This wheel sits on each end of a toy gearmotor's shaft. It works a link through a crank pin and drives a rubber band.

Datum: the shaft's end, z outward.
- Shaft: 5.4 mm round with flats 3.7 apart, and a pilot hole for a 2 × 8 mm tapping screw.
- Crank pin: 2 mm steel, knurled foot, pushed in by a child's thumb until it stops at z = -0.4. It stands at 8 mm radius, on a line parallel to the flats. Spare positions at 5 and 10 mm.
- A bush on the pin rests on this part at z = 4.4. The link's middle is at z = 8.7 and pulls up to 10 N.
- Band: 1 × 1 mm, to a pulley of 8 mm root diameter, 61.6 mm away, groove centre at z = -3.3. Step-up 3.3.

Stall torque is 40 N mm. Stay inside 19 mm radius and above z = -4.5. We need 100,000 a year.

A step-up of 3.3 fixes the groove: measured at the band's middle, 3.3 × 4.5 = 14.9 mm, so the root radius is 14.4. At 100,000 a year a mould pays, and polypropylene gives the slight stretch that a thumb press needs. Two slides form the groove.

- The groove's centre is at z = 0.6, so the band runs 3.7 degrees askew. A V with 3.1 mm high flanges and rounded edges keeps it in.
- A flatted socket, 3.5 mm deep, takes the torque; a central screw holds the wheel on.
- The crank pin's boss is 4 mm across. At its root the link's pull gives 10 × 7.8 = 78 N mm, about 13 MPa.
- Only the last 1.7 mm of the pin's bore is tight, at 1.95 mm. The rest guides the pin, and a shoulder stops it.
- Seven more bosses in a cross give the spare positions. Ribs tie the pairs on three arms.
- The web is 2 mm thick.

CAD program (build123d, mm):

```python
"""Pulley."""

from math import cos, radians, sin, tan
from build123d import *

ROD_D = 2  # toy shaft wire
PRESS_HOLE = ROD_D - 0.05  # for a knurled rod's end
PRESS_LAND = 1.7  # only so much of a bore is tight, so that a thumb's 40 N press the rod home
GUIDE_HOLE = ROD_D + 0.02  # the rest of that bore guides the rod, and is drafted from this size
LEAD_IN = 0.3
DRAFT, FINE_DRAFT = 1, 0.6  # degrees, on bosses and ribs, and in the pins' bores
CRANK_R = 8
SHAFT_D = 5.4
SHAFT_FLATS = 3.7
SCREW_HOLE = 2.2
PULLEY_D = 35
RIM_LEVELS = (-1.7, 2.9)
RIM_INSIDE = 13
FLANGE = 0.8
FLANGE_R = 0.3  # the edge that the band passes
GROOVE_R, GROOVE_W = 14.4, 1.2  # at the root of the V, whose flanks let a band leave 5.7 degrees askew; it runs at 3.7
WEB_LEVELS = (-1.1, 0.9)
SOCKET = (7.6, 3.5)  # outer diameter, depth
SOCKET_PLAY = 0.04  # on the TT output shaft
CENTRE_BOSS = (7, 2.8)  # diameter, top
PIN_BOSS = (4, 4.4)  # diameter, top
BOSS_RS = (5, 10)  # in a cross; on one arm the outer boss stands at the crank's radius
BOSS_RIB = (1.2, 1.5)  # width, height
PIN_FLOOR, FLOOR_HOLE = -0.4, 1.4  # the shoulder that a crank pin stops on, and the hole through it
DIMPLE_AT, DIMPLE = 8.5, (6.5, 0.2)  # between the arms: radius of its middle; diameter, depth
DOWN = (Align.CENTER, Align.CENTER, Align.MAX)


def polar(radius, angle):
    return Vector(radius * cos(radians(angle)), radius * sin(radians(angle)))


def flatted(diameter, flats):
    """A round with two flats, which face +y and -y."""
    with BuildSketch() as section:
        Circle(diameter / 2)
        Rectangle(2 * diameter, flats, mode=Mode.INTERSECT)
    return section.sketch


def press_bore(depth):
    """Room for a rod that is pushed in from z = 0 toward +z: lead-in, guide, and a short tight land at the bottom."""
    guide, tight, guide_end = GUIDE_HOLE / 2, PRESS_HOLE / 2, depth - PRESS_LAND - LEAD_IN
    mouth = guide + (guide_end - LEAD_IN) * tan(radians(FINE_DRAFT))
    with BuildPart() as bore:
        with BuildSketch(Plane.XZ):
            Polygon(
                (0, 0), (mouth + LEAD_IN, 0), (mouth, LEAD_IN), (guide, guide_end),
                (tight, depth - PRESS_LAND), (tight, depth), (0, depth), align=None)
        revolve(axis=Axis.Z)
    return bore.part


BOSSES = [polar(radius, angle) for radius in BOSS_RS for angle in (90, 180, 270)] + [polar(BOSS_RS[0], 0), polar(CRANK_R, 0)]

(back, front), (web_back, web_front), outer = RIM_LEVELS, WEB_LEVELS, PULLEY_D / 2
middle = (back + front) / 2
with BuildPart() as pulley:
    with BuildSketch(Plane.XZ) as section:
        Polygon(
            (0, -SOCKET[1]), (SOCKET[0] / 2, -SOCKET[1]), (SOCKET[0] / 2 + 0.05, web_back),
            (RIM_INSIDE, web_back), (GROOVE_R, back), (outer, back), (outer, back + FLANGE),
            (GROOVE_R, middle - GROOVE_W / 2), (GROOVE_R, middle + GROOVE_W / 2),
            (outer, front - FLANGE), (outer, front), (RIM_INSIDE + 0.4, front), (RIM_INSIDE, web_front),
            (CENTRE_BOSS[0] / 2 + 0.05, web_front), (CENTRE_BOSS[0] / 2, CENTRE_BOSS[1]), (0, CENTRE_BOSS[1]), align=None)
        fillet(section.vertices().filter_by_position(Axis.X, RIM_INSIDE, RIM_INSIDE + 1).filter_by_position(Axis.Y, 0, front), 0.9)
        fillet(section.vertices().group_by(Axis.X)[-1].sort_by(Axis.Y)[1:3], FLANGE_R)
    revolve(axis=Axis.Z)
    with BuildSketch(Plane.XY.offset(web_front)):
        with Locations(*BOSSES):
            Circle(PIN_BOSS[0] / 2)
    extrude(amount=PIN_BOSS[1] - web_front, taper=DRAFT)
    with BuildSketch(Plane.XY.offset(web_front)):  # a rib ties the two bosses of each arm but the crank pin's
        with PolarLocations(BOSS_RS[0], 3, 90, 270):
            Rectangle(BOSS_RS[1] - BOSS_RS[0], BOSS_RIB[0], align=(Align.MIN, Align.CENTER))
    extrude(amount=BOSS_RIB[1], taper=DRAFT)
    with Locations((0, 0, web_front)), PolarLocations(DIMPLE_AT, 4, 45):
        Cylinder(DIMPLE[0] / 2, DIMPLE[1], align=DOWN, mode=Mode.SUBTRACT)
    with Locations((0, 0, PIN_BOSS[1])), Locations(*BOSSES):
        add(press_bore(PIN_BOSS[1] - PIN_FLOOR), rotation=(180, 0, 0), mode=Mode.SUBTRACT)
        Hole(FLOOR_HOLE / 2)
    extrude(flatted(SHAFT_D + SOCKET_PLAY, SHAFT_FLATS + SOCKET_PLAY), -SOCKET[1], mode=Mode.SUBTRACT)
    chamfer(pulley.faces().sort_by(Axis.Z)[0].inner_wires()[0].edges(), LEAD_IN)
    Hole(SCREW_HOLE / 2)

result = pulley.part
```
